- Holds a drone's motor at the end of its arm and houses the speed controller.
- Datum: rotor axis at the arm tube's mid-height; x outboard, z up.
- Arm tube: 35 mm, ending at x = −50, located by an M4 peg from above at x = −70. It must be removable.
- Motor: 88 mm across, seated at z = 20.5, with a spigot 82.9 mm across and 3 deep. Four pillars on a 35 mm radius, at 45 degrees to x, stand on a surface at z = −17.5 and take M4 screws from below.
- Controller: 58 × 40, 28.5 high with its plugs, on the same surface. Two M3 screws at y = ±10.5 come up into it and also hold a nozzle's foot underneath.
- A 10 mm loom with a 16 × 8 plug arrives through the tube.
- Loads: 150 N up, 5 N m about z.
- Pesticide spray; 1,800 a year.

One piece has to be both a cup for the electronics and a clamp for the tube. I mill it from 6061-T6: pod and neck from above and below, and the tube's seat bored on end.

The pod matches the motor's 88 mm and is bored 83 mm for the spigot, which leaves walls of 2.5 mm. Its floor is 3 mm. At 41 mm high, it also leaves 2.95 mm of metal over and under the tube, so neck and pod share their top and bottom faces. Hollow blends lead the load from one into the other.

The seat is 35.1 mm and 40 mm deep. A 1.5 mm slit down both sides lets two M4 screws close it, in ears that reach 29.5 mm from the axis. The peg stops the mount from turning on the tube even if a screw works loose. Behind the seat a 24 mm passage lets the plug through; its corners need 18 mm.

The part in build123d (millimetres):

```python
"""Motor mount."""

import math
from dataclasses import dataclass
from build123d import *

TAP_DRILL = {3: 2.5, 4: 3.3, 5: 4.2, 6: 5}
CLEAR = {3: 3.4, 4: 4.5, 5: 5.5}
TUBE_PLAY = 0.1
LEAD_IN = 0.5
TUBE_D = 35
POD_D, POD_Z, POD_WALL, POD_FLOOR, POD_EDGE = 88, 20.5, 2.5, 3, 5  # walls and underside
NECK_R, NECK_END, NECK_FLARE, NECK_SEAT = 21.4, -90, -66, -50
BLEND_R, FLARE_R = 45, 30
EAR_L, EAR_Y, EAR_Z, EAR_SCREW_Y, EAR_R, EAR_BLEND = 14, 29.5, 6, 24.5, 3, 8.5
MOUNT_PEG_X = -70
SLIT, SLIT_L, WAY_D, BASE_SCREW_R, FOOT_SCREW_Y = 1.5, NECK_SEAT - NECK_END, 24, 35, 10.5
UP = (Align.CENTER, Align.CENTER, Align.MIN)


def sin(degrees):
    return math.sin(math.radians(degrees))


def cos(degrees):
    return math.cos(math.radians(degrees))


def polar(r, angle, across=0):
    return (r * cos(angle) - across * sin(angle), r * sin(angle) + across * cos(angle))


@dataclass
class Bore:
    """A drilled hole. With tap, d is the thread and tap its depth."""

    at: tuple
    along: tuple
    d: float
    depth: float
    tap: float = 0
    ream: bool = False
    lead_in: float = 0


def drill(bores):
    for bore in bores:
        with Locations(Plane(bore.at, z_dir=bore.along).offset(-0.5)):
            Cylinder((TAP_DRILL[bore.d] if bore.tap else bore.d) / 2, bore.depth + 0.5, align=UP, mode=Mode.SUBTRACT)
            if bore.tap:
                Cylinder(bore.d / 2, bore.tap + 0.5, align=UP, mode=Mode.SUBTRACT)
            if bore.lead_in:
                Cone(bore.d / 2 + bore.lead_in + 0.5, bore.d / 2 - 0.5, bore.lead_in + 1, align=UP, mode=Mode.SUBTRACT)


def profile(points, plane=Plane.XZ, radius=0):
    """A closed outline, with its corners rounded if a radius is given."""
    with BuildSketch(plane) as sketch:
        with BuildLine():
            Polyline(*points, close=True)
        make_face()
        if radius:
            fillet(sketch.vertices(), radius)
    return sketch.sketch


BASE_SCREWS = [polar(BASE_SCREW_R, a) for a in (45, 135, 225, 315)]
POD_BORE = POD_D - 2 * POD_WALL


def pod_outline():
    """The pod with two hollow blends that run into the neck."""
    centre = Vector(-math.sqrt((POD_D / 2 + BLEND_R) ** 2 - (POD_Z + BLEND_R) ** 2), POD_Z + BLEND_R)
    touch = centre * (POD_D / 2 / centre.length)
    with BuildSketch(Plane.XY.offset(-POD_Z)) as outline:
        with BuildLine():
            Polyline((centre.X, POD_Z), (NECK_END, POD_Z), (NECK_END, -POD_Z), (centre.X, -POD_Z))
            TangentArc((centre.X, -POD_Z), (touch.X, -touch.Y), tangent=(1, 0))
            ThreePointArc((touch.X, -touch.Y), (POD_D / 2, 0), touch)
            TangentArc((centre.X, POD_Z), touch, tangent=(1, 0))
        make_face()
    return outline.sketch


def ear_outline():
    """The two pinch ears at the neck's end, each with a hollow blend behind it."""
    back = NECK_END + EAR_L
    with BuildSketch() as ears:
        with BuildLine():
            Polyline((back + EAR_BLEND, POD_Z), (back + EAR_BLEND, 0), (NECK_END, 0), (NECK_END, EAR_Y), (back, EAR_Y), (back, POD_Z + EAR_BLEND))
            TangentArc((back, POD_Z + EAR_BLEND), (back + EAR_BLEND, POD_Z), tangent=(0, -1))
        make_face()
        fillet(ears.vertices().group_by(Axis.Y)[-1].sort_by(Axis.X)[0], EAR_R)
        mirror(about=Plane.XZ)
    return ears.sketch


EAR_SCREWS = [(NECK_END + EAR_L / 2, y) for y in (EAR_SCREW_Y, -EAR_SCREW_Y)]
FOOT_SCREWS = [(0, FOOT_SCREW_Y), (0, -FOOT_SCREW_Y)]


def mount_body():
    with BuildPart() as mount:
        extrude(pod_outline(), amount=2 * POD_Z, dir=(0, 0, 1))
        fillet(mount.edges().group_by(Axis.Z)[0].filter_by(lambda e: e.center().X > NECK_END + 1), POD_EDGE)
        with BuildSketch():  # the round neck flares out into the pod
            with BuildLine():
                Polyline((NECK_FLARE + FLARE_R, NECK_R + FLARE_R), (POD_D, NECK_R + FLARE_R), (POD_D, 0), (NECK_END, 0), (NECK_END, NECK_R), (NECK_FLARE, NECK_R))
                TangentArc((NECK_FLARE, NECK_R), (NECK_FLARE + FLARE_R, NECK_R + FLARE_R), tangent=(1, 0))
            make_face()
        revolve(axis=Axis.X, mode=Mode.INTERSECT)
        extrude(ear_outline(), amount=EAR_Z, both=True)
    return mount.part


with BuildPart() as mount:
    add(mount_body())
    with Locations((0, 0, POD_FLOOR - POD_Z)):
        Cylinder(POD_BORE / 2, 2 * POD_Z, align=UP, mode=Mode.SUBTRACT)
    r = (TUBE_D + TUBE_PLAY) / 2
    revolve(profile([(NECK_END, 0), (-POD_D / 4, 0), (-POD_D / 4, WAY_D / 2), (NECK_SEAT, WAY_D / 2), (NECK_SEAT, r), (NECK_END + LEAD_IN, r), (NECK_END, r + LEAD_IN)], Plane.XY), axis=Axis.X, mode=Mode.SUBTRACT)
    with Locations((NECK_END, 0, 0)):
        Box(2 * SLIT_L, POD_D, SLIT, mode=Mode.SUBTRACT)
    for at in EAR_SCREWS:
        drill([Bore((*at, EAR_Z), (0, 0, -1), CLEAR[4], EAR_Z), Bore((*at, 0), (0, 0, -1), 4, EAR_Z + 1, tap=EAR_Z + 1)])
    drill([Bore((*at, -POD_Z), (0, 0, 1), CLEAR[4], POD_FLOOR + 1) for at in BASE_SCREWS])
    drill([Bore((*at, -POD_Z), (0, 0, 1), CLEAR[3], POD_FLOOR + 1) for at in FOOT_SCREWS])
    drill([Bore((MOUNT_PEG_X, 0, POD_Z), (0, 0, -1), 4, 8, tap=6)])

result = mount.part
```
